A tall 50 kg service robot stands on casters. When someone pushes it forward, two feet under its front edge must catch it. This is one of them; 200 are needed a year.

- It mounts under a 4 mm steel plate whose underside is 29 mm above the floor, at an M5 threaded hole.
- Ahead of the hole the plate bends upward, with an outside radius of 8 mm. The outer face of that bend is 13 mm ahead of the hole's axis.
- On level ground the foot stays 6 mm above the floor.
- It must bear at least 14 mm ahead of the hole's axis.
- Load: up to 490 N, if one foot catches the whole robot.
- It must ride up onto a 15 mm sill, and must not turn on its fixing.
- A rubber safety edge ends 30 mm ahead of the hole; stay behind it.
- Dry indoor floors, which it must not scratch.

The plate's height less the 6 mm gap makes the foot 23 mm high. Nylon slides over a sill without marking the floor, and powder printing gives ramps, lip and sunk bore in one piece without a tool.

The block is 30 mm wide and runs from 15 mm behind the screw to 25 mm ahead. A 45° ramp at the nose rises 10 mm, so it begins 16 mm above the floor and meets a 15 mm sill on its slope. The flat sole ends just over 14 mm ahead of the screw. It has about 460 mm² around the screw hole, so 490 N is only 1 MPa when it lies flat.

One M5 screw holds the foot. Its head sits 5 mm deep in an 11 mm bore, clear of the floor. A single screw would let the foot turn, so a 2 mm lip follows the plate's bend with 0.3 mm of play.

CAD program (CadQuery, mm):

```python
"""Front anti-tip foot. Built sole up, nose toward +y. Its lip lies in front of the floor plate's bend."""

import math
import cadquery as cq

SKID_Z, SKID_RAMP_H = 6, 10  # the anti-tip feet's soles above the floor, and the rise of the ramps on which they ride onto a 15 mm step
FRONT_SKID_Y = -191
FRONT_SKID_W, FRONT_SKID_NOSE, FRONT_SKID_HEEL, FRONT_SKID_RAMP = 30, 25, 15, 45
SKID_LIP_H, SKID_PLAY, SKID_SUNK, HEAD_HOLE_D = 2, 0.3, 5, 11  # lips keep a foot from turning on its screw; the hole takes an M5 button head
FLOOR_T = 4
FLOOR_Z = 29
LIP_Y = 204  # outer face of the floor plate's front lip
CLEARANCE = {3: 3.4, 4: 4.5, 5: 5.5, 6: 6.6, 8: 9}


def tan(degrees):
    return math.tan(math.radians(degrees))


SIDE_VIEW = "YZ"  # sketches in (y, z), extruded along +x

high, half, run = FLOOR_Z - SKID_Z, FRONT_SKID_W / 2, SKID_RAMP_H / tan(FRONT_SKID_RAMP)
nose, heel, lip, bend_r = FRONT_SKID_NOSE, -FRONT_SKID_HEEL, LIP_Y + FRONT_SKID_Y, 2 * FLOOR_T

bend = (
    cq.Workplane(SIDE_VIEW)
    .center(lip - bend_r, -bend_r)
    .circle(bend_r + SKID_PLAY)
    .extrude(half, both=True)
)
ridge = (
    cq.Workplane("XY", origin=(0, lip - bend_r / 2, -SKID_LIP_H))
    .box(FRONT_SKID_W, bend_r, SKID_LIP_H, centered=(True, True, False))
    .cut(bend)
)

side = [(heel, 0), (nose, 0), (nose, high - SKID_RAMP_H), (nose - run, high), (heel + run, high), (heel, high - SKID_RAMP_H)]
foot = (
    cq.Workplane(SIDE_VIEW)
    .polyline(side)
    .close()
    .extrude(half, both=True)
    .edges("|X")
    .edges("not <Z")
    .fillet(2)
    .union(ridge)
)

# Sinks the screw into the sole
foot = (
    foot.copyWorkplane(cq.Workplane("XY", origin=(0, 0, high)))
    .pushPoints([(0, 0)])
    .cboreHole(CLEARANCE[5], HEAD_HOLE_D, SKID_SUNK)
)

result = foot
```
